The scrubbing face of a hand-held upholstery cleaner: it carries the bristles and holds the spray nozzle. Users press on it with 50 N, in water with mild detergent.

Datum: nozzle axis on the front face plane; u sideways, v up.
- The opening in the two body shells has corners at (0, 33.5), (±38.9, 32.8), (±38.9, 22.5), (±28.3, −5), (±26.8, −8.7) and (0, −9.5), plus 0.1 mm of play all round. The shell wall is 2.2 mm and falls back 2° to each side. Below v −5.5 it also slopes back by 30°, as a chin. The shells close round the plate from left and right.
- Shell ribs stand 3.9 mm behind the face plane at v −3.5, 10 and 30, outward from u 23, 27 and 32.
- Nozzle: body 11 mm across; flange 14 mm wide, 11.4 mm across flats in v and 1.4 mm thick, its front 3 mm behind the face. It goes in from behind and must not turn. A rib in each shell, 0.15 mm behind the flange, keeps it in.
- Bristles: folded filament bundles, 3.5 mm across, with wire anchors.

Scrub a strip at least 60 mm wide. We need 50,000 plates a year.

Polypropylene stands up to detergent and lets the wire anchors bite, so the plate is moulded in it and then tufted.

Eight holes over seven, at 9.3 mm pitch, cover 7 × 9.3 + 3.5 = 68.6 mm. The rows are staggered so that one fills the other's gaps. All holes end in one plane, 6 mm below the face plane, so equal tufts have level tips although the face is crowned. Bosses behind the 2.4 mm wall leave 1.4 mm under each hole.

A flange at the top and one at the bottom reach behind the shell wall and stop the plate from falling out. The shells' ribs take the 50 N push.

The nozzle's pocket has two flats that key its flange. It is 0.5 mm longer at the round ends, which leaves room for a gate mark there.

The model, in CadQuery:

```python
"""Brush plate."""

from math import cos, radians, sin, tan
import cadquery as cq

WALL = 2.2
PLAY = 0.1
DRAFT = 0.6
GATE_MARK = 0.5
CROWN = 2
WINDOW = [(0, 33.5), (38.9, 32.8), (38.9, 22.5), (28.3, -5), (26.8, -8.7), (0, -9.5)]
PLATE_WALL, PLATE_BACK, PLATE_FLANGES = 2.4, 3.9, [(60, 31.3, 35.6), (44, -10.6, -7.2)]  # flanges: width, from, to
CHIN_PLANES = [
    cq.Plane(origin=(0, -5.5, 0), xDir=(1, 0, -side * 0.04), normal=(side * 0.04, -0.57, 1)) for side in (-1, 1)
]
TUFT_ROWS = [(8, 25.3), (7, 17.2)]
TUFT_PITCH = 9.3
TUFT_D = 3.5
TUFT_ROOT = -6
NOZZLE_D = 11
NOZZLE_SEAT = -3
NOZZLE_FLANGE_D = 14
NOZZLE_FLANGE_T = 1.4


def turned(*points):
    return cq.Workplane("XZ").polyline(points).close().revolve(360, (0, 0, 0), (0, 1, 0))


def behind_face(depth):
    """All that lies so far behind the crowned front face and the chin."""
    slope = tan(radians(CROWN))
    sag = 60 * slope
    # the ridge of the crown is rounded with a radius of 200
    x = 200 * sin(radians(CROWN))
    top = 200 - 200 / cos(radians(CROWN))
    body = (
        cq.Workplane("XZ", origin=(0, 50, 0))
        .moveTo(-60, -30)
        .lineTo(60, -30)
        .lineTo(60, -sag - depth)
        .lineTo(x, -x * slope - depth)
        .threePointArc((0, top - depth), (-x, -x * slope - depth))
        .lineTo(-60, -sag - depth)
        .close()
        .extrude(100)
    )
    for plane in CHIN_PLANES:
        body = body.cut(cq.Workplane(plane).workplane(offset=-depth).rect(400, 400).extrude(200))
    return body


def tuft_hole(grip=0, top=1):
    r = TUFT_D / 2 + grip
    return turned((0, TUFT_ROOT), (r, TUFT_ROOT), (r + (top - TUFT_ROOT) * tan(radians(DRAFT)), top), (0, top))


def nozzle_flange(grow):
    """Its two flats keep the fan along the rows of tufts. Its pocket is longer by the gate mark."""
    return (
        cq.Sketch()
        .circle(NOZZLE_FLANGE_D / 2 + grow + GATE_MARK)
        .rect(2 * NOZZLE_FLANGE_D, NOZZLE_D + 0.4 + 2 * grow, mode="i")
    )


TUFTS = [((k - (n - 1) / 2) * TUFT_PITCH, v) for n, v in TUFT_ROWS for k in range(n)]


def at_tufts(part):
    shape = part.val()
    return cq.Workplane("XY").pushPoints(TUFTS).eachpoint(lambda loc: shape.moved(loc), True)


def make_brush_plate():
    # the sides widen by 1 degree towards the back, from their nominal size at z = 0
    spread = 10 * tan(radians(1))

    flange_layer = behind_face(WALL + PLAY).cut(behind_face(PLATE_BACK))
    p = (
        cq.Workplane("XY", origin=(0, 0, -10))
        .polyline(WINDOW + [(-u, v) for u, v in WINDOW[-2:0:-1]])
        .close()
        .offset2D(spread - 0.05, "intersection")
        .extrude(10, taper=1)
        .intersect(behind_face(0).cut(behind_face(PLATE_WALL)))
    )
    for width, low, high in PLATE_FLANGES:
        flange = (
            cq.Workplane("XY", origin=(0, (low + high) / 2, -10))
            .rect(width + 2 * spread, high - low + 2 * spread)
            .extrude(10, taper=1)
        )
        p = p.union(flange.intersect(flange_layer))

    boss = turned((0, -1.6), (TUFT_D / 2 + 1.5, -1.6), (TUFT_D / 2 + 1.4, TUFT_ROOT - 1.4), (0, TUFT_ROOT - 1.4))
    p = p.union(at_tufts(boss)).cut(at_tufts(tuft_hole()))

    # the nozzle's pocket
    pocket = (
        cq.Workplane("XY", origin=(0, 0, -1.5))
        .placeSketch(nozzle_flange(1.8))
        .extrude(NOZZLE_SEAT - NOZZLE_FLANGE_T + PLAY + 1.5)
    )
    seat = (
        cq.Workplane("XY", origin=(0, 0, NOZZLE_SEAT))
        .placeSketch(nozzle_flange(PLAY))
        .extrude(-NOZZLE_FLANGE_T)
    )
    bore = cq.Workplane("XY", origin=(0, 0, NOZZLE_SEAT)).circle((NOZZLE_D + 0.4) / 2).extrude(1 - NOZZLE_SEAT)
    return p.union(pocket).cut(seat).cut(bore)


result = make_brush_plate()
```
